- Rear half of a toy robot's torso; removable alone for repairs. 100,000 a year.
- Datum: x forward from the seam, y from the middle, z from the floor.
- Front half: half width 24.6 at z 44, 27.7 at z 91 to 119. Bosses 4.6, tips at x 9.5, at (±14.5, 114.2) and (±14, 57), for thread-forming screws 2.3 x 8 with 4.4 heads. Tongues 3 long, y 20.7 to 25.5, z 93.8 to 95.3.
- Deck: z 44 at the seam, rising 1° to front and rear to suit the draft of both halves; collar 16.7.
- Arm pivots: 12 mm, z 104.3; journals y 18.7 to 20.4, flanges 17 at y 22.8 to 25.8, O-rings 12 x 1.5 at y 26.9. A flange lug, radius 11.5, must stop when level at the rear.
- Shoulder fins: plugs x ±5.6, z 118.4 to 125.7; inner saddles bear at y 24.8.
- Neck: 16 square; flange top z 119.8, head z 121.6.
- Speaker: 28 mm, z 97, facing back, glued in.
- Load: 5.7 N m per arm, shared with the front.

A child will pull at everything this shell holds, so it is tough ABS, moulded with 1.5 walls and parted on the seam.

It has to close over arms, fins and neck at once. Four screw tubes run 16.5 forward of the seam, each with a socket 7 deep and a funnel mouth. They slide over the front's bosses and guide the shell straight before bearings, tongues and fin plugs meet. The openings for neck, arms and fins are half holes with lead-ins.

The arm journals lie in 12.2 bores. Shelves tie these bearings to the side wall, so the arm's moment goes into the shell and not into a free-standing rib. A slot in the lower shelf takes the front's tongue. Ribs just below pivot height stop the arms' lugs.

The speaker sits in a ring of 28.2 with a lead-in, behind six slots, each 1.6 high. The screw heads lie deep in the tubes, so long drivers are needed.

The part in CadQuery (millimetres):

```python
"""Torso back."""

import math
import cadquery as cq

WALL = 1.5
DRAFT = 1.0
RIB_DRAFT = 0.6
PLAY = 0.1
CLEAR_D = 2.5
WELL_D = 5.0
BOSS_D, SUNK_D = 4.6, 7.4
GUIDE = 7  # a boss enters its sunk boss so far where it guides a large shell home
PLINTH = 44
SHOULDER_Z = 104.3
CHEST_W, CHEST_TOP = 27.7, 121.5
WAIST = [(24.6, PLINTH), (22.7, 72)]
BELLY = [(25, 67.5), (25.8, 84)]
RIBS = [(26.2, 79), (26.6, 96)]
CHEST = [(CHEST_W, 91), (CHEST_W, 119.3), (26, CHEST_TOP)]
COLLAR = [(17, 116), (26.4, 116), (26.4, 131), (21, 131), (17.4, 122)]
BELT, BELT_H = [(24, 73.2), (24, 74.8)], 0.7  # round the back
BACK_FACETS = {
    "waist": [((-26, 0, 44), (-26, 9, 44), (-21.5, 0, 67)), ((-26, 20, 44), (-22, 24, 44), (-21.5, 19, 67))],
    "belly": [((-28, 0, 67), (-28, 9, 67), (-28.5, 0, 80)), ((-28, 22.5, 67), (-26, 24.5, 67), (-28.5, 23, 80))],
    "ribs": [((-30, 0, 79), (-30, 9, 79), (-33, 0, 118)), ((-30, 24, 79), (-28, 26, 79), (-33, 24, 118))],
    "chest": [((-30, 0, 79), (-30, 9, 79), (-33, 0, 118)), ((-30, 24, 79), (-28, 26, 79), (-33, 24, 118)),
              ((-33, 0, 117.5), (-33, 9, 117.5), (-27, 0, 121))],
    "collar": [((-9, 17, 131), (-9, 26, 131), (-11.5, 17, 121))],
}
TORSO_SCREWS = [(side * y, z) for y, z in ((14.5, 114.2), (14, 57)) for side in (1, -1)]
TORSO_SCREW_SEAT = 8
FOOT_HOLE = 17  # the way of the harness and its plug
NECK_KEY = 8
SPEAKER_Z, SPEAKER_SEAT, SPEAKER_D = 97, -27.5, 28
SPEAKER_SLOTS = [(-7.5, 14), (-4.5, 19), (-1.5, 21), (1.5, 21), (4.5, 19), (7.5, 14)]
FIN_TOP = 125.7
FIN_PLUG, FIN_PLUG_LOW = 5.6, 118.4  # half length and underside of the plug that passes the torso's wall
FIN_FOOT = 116.3
FIN_SEAT = COLLAR[1][0] - WALL - 0.14  # the face in the torso on which the saddle bears
STUB_D = 12
STUB_FLANGE = (22.8, 25.8, 17)  # from, to, diameter
STUB_BEARING = (18.7, 20.4, 9)  # from, to, top above the axis
STUB_SHELF = SHOULDER_Z - STUB_FLANGE[2] / 2 - 0.5  # top of the rib that closes the bearing's box from below
SHELF_TONGUE = (20.7, 25.5, 3)  # from, to, length; it keys the torso's seam
FRICTION_BORE = 14.5
STOP_R, STOP_T = 11.5, 2  # radius of the sector on the flange, and the thickness of the ribs that it meets


def lean(height, draft):
    return abs(height) * math.tan(math.radians(draft))


def oblong(y0, y1, z0, z1):
    return [(y0, z0), (y1, z0), (y1, z1), (y0, z1)]


def flipped(points, side=-1):
    return [(side * a, b) for a, b in points]


def whole(half):
    """The symmetric outline of which this is one side."""
    return half + [p for p in flipped(half[::-1]) if p[0]]


def shrunk(points, by):
    """The outline with every side moved inward."""
    corners = [cq.Vector(*p) for p in points]
    sides = list(zip(corners, corners[1:] + corners[:1]))
    turn = math.copysign(1, sum(a.cross(b).z for a, b in sides))
    normals = [cq.Vector(0, 0, turn).cross(b - a).normalized() for a, b in sides]
    moved = [p + (m + n) * (by / (1 + m.dot(n))) for p, m, n in zip(corners, normals[-1:] + normals, normals)]
    return [(p.x, p.y) for p in moved]


def stack(*levels):
    """A ruled loft along X through (x, outline) levels."""
    wires = [cq.Wire.makePolygon([cq.Vector(x, y, z) for y, z in points], close=True) for x, points in levels]
    return cq.Solid.makeLoft(wires, True)


def pad(points, root, tip, draft=DRAFT):
    """The outline at its root, narrowing toward its tip."""
    return stack((root, points), (tip, shrunk(points, lean(tip - root, draft))))


def rib(points, tip, root, draft=RIB_DRAFT):
    """The outline at its tip, widening toward its root."""
    return pad(points, tip, root, -draft)


def turned(at, profile):
    """A body of revolution about a line along X, from its closed (radius, x) profile."""
    plane = cq.Plane(origin=(0, *at), xDir=(0, 1, 0), normal=(0, 0, -1))
    return cq.Workplane(plane).polyline(profile).close().revolve(360, (0, 0), (0, 1)).val()


def post(at, d, tip, root, draft=RIB_DRAFT):
    """A round post of diameter d at its tip."""
    return turned(at, [(0, tip), (d / 2, tip), (d / 2 + lean(root - tip, draft), root), (0, root)])


def well(at, seat, out):
    """The counterbore in which a screw's head lies."""
    return post(at, WELL_D, seat, out)


def sunk_boss(at, seat, root):
    """The tube round a counterbore, with a socket for the mating boss."""
    return post(at, SUNK_D, seat + WALL + GUIDE, root)


def socket(at, seat):
    """The screw's way through a sunk boss, and the socket beyond it, with a funnel for a mouth."""
    floor, r = seat + WALL, BOSS_D / 2 + PLAY
    mouth = floor + GUIDE + 0.1
    return turned(at, [(0, seat - 1), (CLEAR_D / 2, seat - 1), (CLEAR_D / 2, floor), (r, floor),
                       (r + 0.1, floor + GUIDE - 1.5), (r + 0.7, mouth), (0, mouth)])


def facet(corners, side=1):
    """The plane through three corners, facing away from the seam."""
    a, b, c = (cq.Vector(x, side * y, z) for x, y, z in corners)
    normal = (b - a).cross(c - a)
    return cq.Plane(origin=a, xDir=b - a, normal=normal * math.copysign(1, normal.x * a.x))


def beyond(plane, offset):
    """The space in front of a plane."""
    return cq.Workplane(plane).workplane(offset=offset).rect(400, 400).extrude(200).val()


def armour(outline, facets, inset=0, draft=DRAFT):
    """An outline on the seam, drawn out along X and closed by facets on both sides."""
    reach = max((c[0] for corners in facets for c in corners), key=abs)
    solid = pad(shrunk(outline, inset), 0, reach + math.copysign(3, reach), draft)
    for corners in facets:
        for side in (1, -1) if abs(facet(corners).zDir.y) > 1e-6 else (1,):
            solid = solid.cut(beyond(facet(corners, side), -inset))
    return solid


def bodies(parts):
    return cq.Workplane().newObject(parts)


def torso_skin(inset=0):
    """The outer form of the back half; with an inset, the room inside it."""
    tiers = dict(waist=WAIST, belly=BELLY, ribs=RIBS, chest=CHEST)
    parts = [armour(whole(outline), BACK_FACETS[name], inset) for name, outline in tiers.items()]
    parts += [armour(flipped(COLLAR, side), BACK_FACETS["collar"], inset) for side in (1, -1)]
    return bodies(parts).combine()


def along_seam(side, y0, y1, z0, z1, tip):
    """A rib that runs from tip to the far wall of the back."""
    return rib(flipped(oblong(y0, y1, z0, z1), side), -tip, -35)


def torso_ribs():
    # Shoulder bearings, boxed in to the side walls; the arms' stops, and the seats of the fins' saddles
    (y0, y1, high), clear, parts = STUB_BEARING, STUB_FLANGE[2] / 2 + 0.4, []
    top = SHOULDER_Z + high
    for side in (1, -1):
        parts.append(along_seam(side, y0, y1, STUB_SHELF - WALL / 2, top, 0))
        parts.append(along_seam(side, y0, CHEST_W, STUB_SHELF - WALL, STUB_SHELF, 0))
        parts.append(along_seam(side, y0 + 0.5, CHEST_W, SHOULDER_Z - STOP_T, SHOULDER_Z - 0.03, clear))
        parts.append(along_seam(side, y0 + 0.5, CHEST_W, top - WALL, top, STOP_R - 1))
        parts.append(along_seam(side, FIN_SEAT, CHEST_W, FIN_FOOT - 0.3, CHEST_TOP - 1, 0))
        parts.append(along_seam(side, TORSO_SCREWS[0][0], y0 + 0.5, top - WALL, top, 0))  # ties the bearing to the screw's boss
    return parts


def shelf_tongue(side, play):
    (y0, y1, length), low, high = SHELF_TONGUE, STUB_SHELF - WALL - 2 * play, STUB_SHELF + 2 * play
    levels = []
    for x, by in ((1, 0), (0.6 - length, 0.04), (-length - 2 * play, 0.4)):
        slope = lean(x - 1, RIB_DRAFT)
        levels.append((x, flipped(oblong(y0 - play + by, y1 + play - by, low + slope, high - slope), side)))
    return stack(*levels)


def seam_notches():
    # Half of each opening that the two halves close round, with a lead-in at the seam
    def notch(outline, depth, ease):
        return stack((0.1, shrunk(outline, -ease)), (-1, shrunk(outline, -PLAY)), (-depth, outline))

    parts = [notch(oblong(-NECK_KEY, NECK_KEY, CHEST_TOP - 2.5, CHEST_TOP + 1), NECK_KEY + PLAY, 0.6)]
    parts.append(cq.Workplane("XY", origin=(0, 0, PLINTH - 1)).circle(FOOT_HOLE / 2).extrude(3.5).val())
    for side in (1, -1):
        for d, y0, y1 in ((FRICTION_BORE, CHEST_W - 2, CHEST_W + 1), (STUB_D + 2 * PLAY, STUB_BEARING[0] - 1, STUB_BEARING[1] + 1)):
            parts.append(cq.Workplane("XZ", origin=(0, side * y0, SHOULDER_Z)).circle(d / 2).extrude(-side * (y1 - y0)).val())
            parts.append(stack(*[(x, oblong(side * y0, side * y1, SHOULDER_Z - h, SHOULDER_Z + h)) for x, h in ((0.1, d / 2 + 0.5), (-2, d / 2 - 0.5))]))
        parts.append(notch(flipped(oblong(FIN_SEAT - 1, CHEST_W + 1, FIN_PLUG_LOW - 0.03, FIN_TOP + 0.03), side), FIN_PLUG + PLAY, 0.4))
    return parts


# The back, with its speaker seat and slots
r = SPEAKER_D / 2
seat = [(r - 2, SPEAKER_SEAT), (r + PLAY, SPEAKER_SEAT), (r + 0.15, SPEAKER_SEAT + 1.6), (r + 0.4, SPEAKER_SEAT + 2), (r + 1.25, SPEAKER_SEAT + 2), (r + 1.4, -35), (r - 2.15, -35)]
room = (
    torso_skin(WALL)
    .cut(bodies([*torso_ribs(), turned((0, SPEAKER_Z), seat)]))
    .cut(bodies([sunk_boss(at, TORSO_SCREW_SEAT, -35) for at in TORSO_SCREWS]))
)
belt = armour(whole(BELT), BACK_FACETS["belly"], -BELT_H).cut(beyond("YZ", -15))
screw_ways = [cut for at in TORSO_SCREWS for cut in (well(at, TORSO_SCREW_SEAT, -35), socket(at, TORSO_SCREW_SEAT))]
slots = [pad(oblong(-length / 2 + 1, length / 2 - 1, SPEAKER_Z + z - 0.8, SPEAKER_Z + z + 0.8), -35, SPEAKER_SEAT - 0.5, 0) for z, length in SPEAKER_SLOTS]
torso = (
    torso_skin()
    .union(bodies([belt]))
    .cut(room)
    .union(bodies([sunk_boss(at, TORSO_SCREW_SEAT, 0) for at in TORSO_SCREWS]))
    .cut(bodies([*seam_notches(), shelf_tongue(1, PLAY / 2), shelf_tongue(-1, PLAY / 2)]))
    .cut(bodies(screw_ways))
    .cut(bodies(slots))
)

result = torso
```
